This plate closes a robot's chassis and carries the conveyor's pedestal. 120 a year.

Datum: the middle of the pedestal's four M10 screws, x to the nose.
- Support: chassis flanges at y = ±(250 to 290), from x = -298 to 170, with M6 nuts at x = -150, 0, 150 and y = ±275.
- Pedestal: two foot bars 40 wide at x = ±200, with legs at y = ±303. M10 screws come from above at (±200, ±150), and 8 mm dowels stand at (200, 90) and (-200, -90).
- A 2 mm steel hood is welded under the edge, through (321, ±268) and (222, ±338), then straight back to x = -130.
- M5 screws from above: a cover at (±296, ±120), a drip pan at (0, ±236).
- A control panel with M5 nuts hangs below at x = -304, y = 0 and ±180. The cover lies flat over those screws.
- Leads pass at x = 254, from y = -130 to 200, 30 mm wide.

With a tote leaving over the nose, each front leg presses 430 N. Keep it light.

The front legs stand at x = 200, but the flanges end at 170, so the plate must carry them 30 mm out. Steel S235, 5 mm thick, does that. Counting only the 96 mm of width outboard of the central window, the stress is 430 × 30 / (96 × 5²/6) = 32 MPa. Steel also takes the welded hood and the M10 weld nuts.

The blank is laser-cut. A window of 330 x 490 mm saves about 6 kg and leaves strips 67 mm wide under the foot bars. Two pads reach into it for the drip pan's screws. A slot of 48 x 460 mm at x = 256 passes the leads, and its twin lies at the tail.

The cover and pan screws go into M5 threads in the plate. The control panel's three holes are countersunk, so the cover lies flat. The dowel holes are reamed to 8 mm, because they place the pedestal; the screws only clamp. The outline stands about 3 mm outside the hood, which leaves a ledge for the weld.

The model, in CadQuery:

```python
"""Top plate."""

import cadquery as cq

EDGE_BREAK = 0.3  # outlines are broken on both faces, and so are windows
HOOD = [(222, 338), (321, 268)]
PANEL_SCREW_X = -304
PANEL_SCREW_Y = (-180, 0, 180)
WALL_Y = 250
WALL_SCREW_X, WALL_SCREW_Y = (-150, 0, 150), 275
TOP_T, FRAME_BOLTS = 5, (400, 300)
COVER_SCREW = (296, 120)
PAN_SCREW_Y = 236
DOWEL_Y = 90
SIDES = (1, -1)
CLEAR = {3: 3.4, 4: 4.5, 5: 5.5, 6: 6.6, 8: 9, 10: 11}
WELD_NUT = {8: (10.5, 14, 6.5), 10: (12.5, 17, 8)}  # DIN 929: the hole for its centring collar, flats and height


def both_sides(points):
    """An outline from its half on the side of +y."""
    return [(x, -y) for x, y in reversed(points)] + list(points)


def dowel_places():
    return [(s * FRAME_BOLTS[0] / 2, s * DOWEL_Y) for s in SIDES]


(x0, y0), (x1, y1) = HOOD

window = (
    cq.Workplane("XY")
    .rect(FRAME_BOLTS[0] - 70, 2 * WALL_Y - 10)
    .extrude(TOP_T)
    .edges("|Z")
    .fillet(25)
)
tabs = (
    cq.Workplane("XY")
    .pushPoints([(0, s * (PAN_SCREW_Y + 4)) for s in SIDES])
    .rect(30, 30)
    .extrude(TOP_T)
    .edges("|Z")
    .fillet(8)
)
side_windows = (
    cq.Workplane("XY")
    .pushPoints([(s * 256, 0) for s in SIDES])
    .rect(48, 460)
    .extrude(TOP_T)
    .edges("|Z")
    .fillet(20)
)

plate = (
    cq.Workplane("XY")
    .polyline(both_sides([(x1 + 3, y1 + 1), (x0 + 1, y0 + 3), (-x0, y0 + 3), (3 - x1, y1)]))
    .close()
    .extrude(TOP_T)
    .edges("|Z")
    .fillet(22)
    .cut(window)
    .union(tabs)
    .cut(side_windows)
    .faces("|Z")
    .edges()
    .chamfer(EDGE_BREAK)
)

# Holes stay sharp
result = (
    plate.faces(">Z")
    .workplane(origin=(0, 0, TOP_T))
    .pushPoints([(x, s * WALL_SCREW_Y) for x in WALL_SCREW_X for s in SIDES])
    .hole(CLEAR[6])
    .rarray(*FRAME_BOLTS, 2, 2)
    .hole(WELD_NUT[10][0])
    .rarray(2 * COVER_SCREW[0], 2 * COVER_SCREW[1], 2, 2)
    .hole(5)
    .pushPoints([(0, s * PAN_SCREW_Y) for s in SIDES])
    .hole(5)
    .pushPoints(dowel_places())
    .hole(8)
    .pushPoints([(PANEL_SCREW_X, y) for y in PANEL_SCREW_Y])
    .cskHole(CLEAR[5], 11.2, 90)
)
```
